A servo reverses many times a second, and this wheel is the largest of its fast gears. It is fixed to a steel pinion and takes the drive from the motor. Heights are from the wheel's lower face.
- Driving pinion: 8 teeth, module 0.3, 20 degrees, shift +0.6, tip 3.26 mm, at 7.35 mm centres.
- Reduction wanted: 5.1 to 1.
- Carrying pinion: 11 teeth, module 0.3, shift +0.6, with its teeth turned down to 3.7 mm across from z 0 to 1.0 mm, then a step.
- Speed up to 5,460 rpm. Stall load 7.9 N at the teeth and 45 mN m into the carrying pinion, both ways.
- Room: 13 mm across, z −0.15 to 1.2 mm.
- Greased. 5,000 pieces a year.

Low inertia matters here and the load doesn't: 7.9 N on 1 mm of width at module 0.3 is 26 MPa before the tooth-form factor of about three. Aluminium 7075-T6 bears that at about a third of steel's weight, so the wheel is a plain disc, turned and hobbed.

It has 41 teeth for a ratio of 5.125. A shift of −0.6 cancels the pinion's +0.6, and the tip comes to 12.54 mm, which clears the 13 mm room by 0.23 mm all round.

A smooth press fit on so thin a disc could slip. The bore is broached with 11 notches that follow the carrying pinion's flanks, so the teeth carry the 45 mN m. Only the tips are tight, by 0.015 mm on the diameter, and they centre the wheel. Retaining compound fills the 0.01 mm of play across each notch, so that the wheel can't rock there as the load reverses. A countersink on one side guides the pinion in.

CAD program (CadQuery, mm):

```python
"""First wheel, drawn upside down: z = 0 is its upper face, where the carrying pinion enters."""

from math import acos, cos, hypot, pi, radians, sin, tan
import cadquery as cq


class Gear:
    def __init__(self, module, teeth, shift, tip_d):
        self.module = module
        self.teeth = teeth
        self.shift = shift
        self.tip_d = tip_d

    @property
    def pitch_r(self):
        return self.module * self.teeth / 2

    @property
    def root_r(self):
        return self.pitch_r - self.module * (1.25 - self.shift)


class Stub:
    """The turned-down teeth of a pinion, and the bore of its wheel that is notched for them."""
    def __init__(self, d, pilot_d):
        self.d = d
        self.pilot_d = pilot_d


PRESSURE_ANGLE, BACKLASH = 20, 0.01  # backlash: off each gear's teeth
FIRST_WHEEL = Gear(0.3, 41, -0.6, 12.54)
FIRST_PINION = Gear(0.3, 11, 0.6, 4.2)
FIRST_STUB = Stub(3.7, 3.2)
STUB_PRESS, NOTCH_PLAY, NOTCH_R = 0.015, 0.01, 0.05  # on the stub's diameter; across a notch; its corners, as round as the tumbled teeth's
EDGE = 0.1  # chamfer of tooth ends
FIRST_WIDTH = 1


def polar(r, angle):
    return r * cos(angle), r * sin(angle)


def half_tooth(gear, r, backlash):
    """Half the angle that an involute tooth fills at radius r."""
    angle = radians(PRESSURE_ANGLE)
    roll = acos(min(1, gear.pitch_r * cos(angle) / r))
    thickness = pi / 2 + 2 * gear.shift * tan(angle) - backlash / gear.module
    return thickness / gear.teeth + (tan(angle) - angle) - (tan(roll) - roll)


def teeth(gear, backlash=BACKLASH):
    """A spur gear's outline, with a tooth on +X."""
    tip, root = gear.tip_d / 2, gear.root_r
    foot = max(root, gear.pitch_r * cos(radians(PRESSURE_ANGLE)))
    flank = (foot + tip) / 2
    pitch = 2 * pi / gear.teeth
    at_foot, at_flank, at_tip = [half_tooth(gear, r, backlash) for r in (foot, flank, tip)]
    outline = cq.Workplane("XY").moveTo(*polar(root, -at_foot))
    for middle in (k * pitch for k in range(gear.teeth)):
        if foot > root:
            outline = outline.lineTo(*polar(foot, middle - at_foot))
        outline = (
            outline
            .threePointArc(polar(flank, middle - at_flank), polar(tip, middle - at_tip))
            .threePointArc(polar(tip, middle), polar(tip, middle + at_tip))
            .threePointArc(polar(flank, middle + at_flank), polar(foot, middle + at_foot))
        )
        if foot > root:
            outline = outline.lineTo(*polar(root, middle + at_foot))
        outline = outline.threePointArc(polar(root, middle + pitch / 2), polar(root, middle + pitch - at_foot))
    return outline.close()


def notches(pinion, stub, depth):
    """The broached bore that takes a pinion's turned-down teeth: it follows their flanks, and is tight on their tips only."""
    flanks, tight_r = teeth(pinion, BACKLASH - NOTCH_PLAY).extrude(depth), (stub.d - STUB_PRESS) / 2
    tips = cq.Workplane("XY").transformed(rotate=(0, 0, 180 / pinion.teeth)).circle(tight_r).extrude(depth)
    return (
        flanks.intersect(tips)
        .edges("|Z")
        .filter(lambda e: hypot(e.Center().x, e.Center().y) > tight_r - 1e-4)
        .fillet(NOTCH_R)
        .union(cq.Workplane("XY").circle(stub.pilot_d / 2).extrude(depth))
    )


def tooth_end(tip_d, z, way):
    """What the chamfer takes from the ends of teeth that run up (1) or down (-1) from z."""
    return (
        cq.Workplane("XZ")
        .polyline([(tip_d / 2 - EDGE, z), (tip_d / 2 + EDGE, z), (tip_d / 2 + EDGE, z + 2 * way * EDGE)])
        .close()
        .revolve(360, (0, 0), (0, 1))
    )


def notched_hole(pinion, stub, depth):
    """From z = 0 upward, with the countersink by which the pinion enters."""
    mouth = stub.d + EDGE
    countersink = cq.Workplane(obj=cq.Solid.makeCone(mouth / 2, 0, mouth / 2))
    return notches(pinion, stub, depth).union(countersink)


gear = FIRST_WHEEL
width = FIRST_WIDTH
pinion = FIRST_PINION
stub = FIRST_STUB

result = (
    teeth(gear).extrude(width)
    .cut(notched_hole(pinion, stub, width))
    .cut(tooth_end(gear.tip_d, 0, 1))
    .cut(tooth_end(gear.tip_d, width, -1))
)
```
